Design the eye at the outer end of an actuator's rod. It takes a 12.7 mm pin, square to the rod, whose centre lies 9.6 mm in front of the rod's end face.

The rod is a stainless tube, 28.55 mm outside, with a 24.6 mm bore for the first 23 mm. During assembly its wall, just under 2 mm thick, will be rolled inward by 1.7 mm, with a roller of 4.4 mm radius centred 6 mm behind the end face. Your part must give that wall somewhere to go and must keep water out of the rod.

For a seal change, a bush with a 28.6 mm bore has to slide off forwards over the eye. The standing load is 11,350 N, push or pull. It works outdoors, from −25 to 65 °C.

Since the bush must pass over it, the head can be no thicker than the rod, so it is 28.55 mm round and turned from C45 bar. The cross hole is 12.8 mm.

The head is 20.3 mm long, which leaves 4.3 mm of metal in front of the pin. In a pull that lip shears on two planes of at least 4.3 × 25 mm: 11,350 / 215 = 53 MPa. Beside the hole 287 mm² remains, at 40 MPa.

The shank is 24.5 mm across and 22 mm long. Its groove follows the rolled wall: the roller's radius plus the wall gives 6.4 mm, and the floor is 21.2 mm across. A push goes through the shoulder, so the groove works only in a pull. Deeper in, 15 to 17 mm behind the shoulder, a second groove holds a 22 × 1.5 O-ring, clear of the rolling. Zinc plating protects the steel outdoors.

CAD program (FreeCAD, mm):

```python
"""Front adapter."""

import FreeCAD as App
import Part
from FreeCAD import Vector

PIN_HOLE = 12.8  # for 1/2 inch mounting pins
RING_GROOVE_W = 2
RING_GROOVE_DEPTH = 1.15
ROD_D = 28.55
ROD_SOCKET = 24.6
CRIMP_R = 4.4
CRIMP_DEPTH = 1.7
CRIMP_FROM_END = 6
HEAD_L, HEAD_HOLE = 20.3, 9.6
SHANK_D, SHANK_L, SHANK_GROOVE_D, SHANK_GROOVE_Z = ROD_SOCKET - 0.1, 22, ROD_SOCKET - 2 * RING_GROOVE_DEPTH, -17


def ring(outer, inner, height, z):
    base = Vector(0, 0, z)
    return Part.makeCylinder(outer / 2, height, base).cut(Part.makeCylinder(inner / 2, height, base))


def crimp(grow):
    """The path of the roller that closes the rod onto its adapter, with z = 0 at the rod's end."""
    return Part.makeTorus(ROD_D / 2 - CRIMP_DEPTH + CRIMP_R, CRIMP_R + grow, Vector(0, 0, -CRIMP_FROM_END))


shank, r = SHANK_D / 2, ROD_D / 2
adapter = Part.makeCone(shank - 1, shank, 1, Vector(0, 0, -SHANK_L)).multiFuse([
    Part.makeCylinder(shank, SHANK_L - 1, Vector(0, 0, 1 - SHANK_L)),
    Part.makeCone(r - 0.5, r, 0.5),
    Part.makeCylinder(r, HEAD_L - 0.5, Vector(0, 0, 0.5)),
]).removeSplitter()
adapter = adapter.makeFillet(1.2, [e for e in adapter.Edges if e.CenterOfMass.z > HEAD_L - 0.01])
adapter = adapter.cut(crimp(r - ROD_SOCKET / 2))
adapter = adapter.cut(ring(ROD_D, SHANK_GROOVE_D, RING_GROOVE_W, SHANK_GROOVE_Z))
adapter = adapter.cut(Part.makeCylinder(PIN_HOLE / 2, 2 * ROD_D, Vector(-ROD_D, 0, HEAD_HOLE), Vector(1, 0, 0)))

result = adapter
Part.show(result)
```
